Inside the female half of a solar connector, this contact carries 30 A from a spring band to the cable. Measure from its mouth.

- Admit a 4.0 mm pin, 5.5 mm deep.
- Hold captive a split spring band, 10.6 mm long with its flats 2.19 mm from the axis, which needs a bore of 4.5 mm and bears outward on it.
- Slide in a 5.4 mm guide; the mouth pushes against a lip with a 4.2 mm hole.
- Lock at any rotation behind nine spring pawls, each 1.6 mm wide, with ends 26.1 mm from the mouth at radius 2.65. They can spread to radius 3.3.
- Resist 50 N of cable pull.
- Accept 2.5 to 6 mm² class 5 conductors in a hand crimp nest made for a 4.0 mm barrel.
- Stay shorter than 43 mm and work at up to 120 °C.
- Yearly need: 1,000,000.

Since a separate band does the springing, the socket only has to conduct and keep its shape. I stamp it from 0.4 mm ETP copper strip, roll it to a 5.3 mm tube and tin it. The bore comes out at the 4.5 mm the band needs. Two dovetails lock the seam, so the band's outward push cannot open it.

With the band in place, the closing tool rolls the mouth in to 4.15 mm. That passes the 4.0 mm pin but not the band, whose flats lie 2.19 mm from the axis. Three dimples, pressed 0.3 mm into the bore at 11.2 mm, stop the band behind.

Six barbs, 0.35 mm high, end steeply at 26.1 mm. The gaps between them are 1.45 mm at most, narrower than a pawl.

The tube necks down to an open crimp barrel 4.0 mm across and 5.4 mm long. The neck's 3.4 mm² carries 8.9 A/mm² over 2.4 mm. The whole contact is 36.5 mm long.

The part in build123d (millimetres):

```python
"""Socket contact."""

from math import copysign, radians
from build123d import *

STRIP = 0.4
SEAM = 0.05
CONTACT_D = 5.3
SOCKET_L = 36.5
RIM_R, RIM_BORE = 0.5, 4.15  # the socket's mouth is rolled in over the band
DOVETAILS, DOVETAIL_L, DOVETAIL_H = (3.8, 17), 3.6, 0.3
CRIMP_D, CRIMP_L, CRIMP_GIRTH, WING_ANGLE = 4, 5.4, 12.6, 88
CRIMP_NECK_L, NECK_CONE_L, NECK_GIRTH = 2.4, 1, 8.4
CRIMP_RIBS, CRIMP_RIB_PITCH, RIB_DROP, CRIMP_RIB = 4, 1.3, 1.5, (0.5, 1.4, 0.08)  # on the flat of the wings only
BARB_BACK, BAND_STOP_X = 10.4, 11.2
SOCKET_BARB_X = SOCKET_L - BARB_BACK
BARBS = dict(count=6, reach=2, rise=0.35, arc=32)
BAND_STOPS = dict(count=3, reach=-1.8, rise=-0.3, arc=32)
BAND_X = 0.55


def around(count, start=0):
    return [Rot(X=start + 360 * k / count) for k in range(count)]


def trough(x, d, girth):
    """The section at x of a U of strip, d across its floor."""
    with BuildSketch(Plane.YZ.offset(x)) as section:
        with BuildLine():
            floor = CenterArc((0, 0), (d - STRIP) / 2, 270 - WING_ANGLE, 2 * WING_ANGLE)
            PolarLine(floor @ 0, (girth - floor.length) / 2, 180 - WING_ANGLE)
            PolarLine(floor @ 1, (girth - floor.length) / 2, WING_ANGLE)
        trace(line_width=STRIP)
    return section.sketch.face()


def crimp_barrel(length, tube_d, d):
    """The end of a contact: a U that necks down from the tube, and the open barrel with its ribbed wings."""
    crimp, (rib_w, rib_l, rib_h) = length - CRIMP_L, CRIMP_RIB
    neck, wing = crimp - CRIMP_NECK_L, (CRIMP_GIRTH - radians(WING_ANGLE) * (d - STRIP)) / 2
    sections = [trough(x, across, NECK_GIRTH) for x, across in ((neck, tube_d), (neck + NECK_CONE_L, d), (crimp, d))]
    with BuildPart() as part:
        loft(sections, ruled=True)
        extrude(trough(crimp, d, CRIMP_GIRTH), CRIMP_L, (1, 0, 0))
        for side in (1, -1):
            outside = Plane(Rot(X=side * WING_ANGLE)).offset(-d / 2)
            for face, mode in ((outside.offset(STRIP), Mode.ADD), (outside, Mode.SUBTRACT)):
                with BuildSketch(face), Locations((crimp + CRIMP_L / 2, side * (wing - RIB_DROP))):
                    with GridLocations(CRIMP_RIB_PITCH, 0, CRIMP_RIBS, 1):
                        Rectangle(rib_w + 2 * rib_h, rib_l + 2 * rib_h)
                extrude(amount=rib_h, taper=45, mode=mode)
    return part.part


def seam_line(length, dovetails):
    """The path of a contact's butt seam, round each dovetail that locks it."""
    lock = [(DOVETAIL_H / 2, 0), (0, DOVETAIL_H), (DOVETAIL_L, DOVETAIL_H), (DOVETAIL_L - DOVETAIL_H / 2, 0)]
    return [(0, 0), *[(start + x, y) for start in dovetails for x, y in lock], (length - CRIMP_L - CRIMP_NECK_L, 0)]


def contact(length, dovetails=(), front=None, crimp_d=CRIMP_D):
    """A tube closed from strip, its seam upward, with this section at its front and the crimp barrel behind."""
    start = front.bounding_box().max.X if front else 0
    with BuildPart() as part:
        with BuildSketch():
            with Locations((start, CONTACT_D / 2 - STRIP)):
                Rectangle(length - CRIMP_L - CRIMP_NECK_L - start, STRIP, align=Align.MIN)
            if front:
                add(front)
        revolve(axis=Axis.X)
        with BuildSketch():
            with BuildLine():
                Polyline(seam_line(length, dovetails))
                offset(amount=SEAM / 2)
            make_face()
        extrude(amount=CONTACT_D, dir=(0, 0, 1), mode=Mode.SUBTRACT)
        add(crimp_barrel(length, CONTACT_D, crimp_d))
    return part.part


def staked(tube, x, count, reach, rise, arc):
    """A contact with ramps pressed out of its wall (into it, if rise is negative); their steep ends stand at x."""
    middle, half = (CONTACT_D - STRIP) / 2, copysign(STRIP / 2, rise)
    with BuildPart() as part:
        add(tube)
        for r, end, span, mode in ((middle + half, x, arc, Mode.ADD),
                                   (middle - half, x - copysign(half, reach), 0.75 * arc, Mode.SUBTRACT)):
            with BuildSketch(*[Plane(place * Rot(X=90 - span / 2)) for place in around(count, 180 / count)]):
                Polygon((x - reach, r), (end, r + rise), (end, r - half), (x - reach, r - half), align=None)
            revolve(axis=Axis.X, revolution_arc=span, mode=mode)
    return part.part


with BuildSketch() as rim:
    with Locations((0, RIM_BORE / 2)):
        Rectangle(BAND_X, (CONTACT_D - RIM_BORE) / 2, align=Align.MIN)
    fillet(vertices().sort_by_distance((0, CONTACT_D))[0], RIM_R)

result = staked(staked(contact(SOCKET_L, DOVETAILS, rim.sketch), SOCKET_BARB_X, **BARBS), BAND_STOP_X, **BAND_STOPS)
```
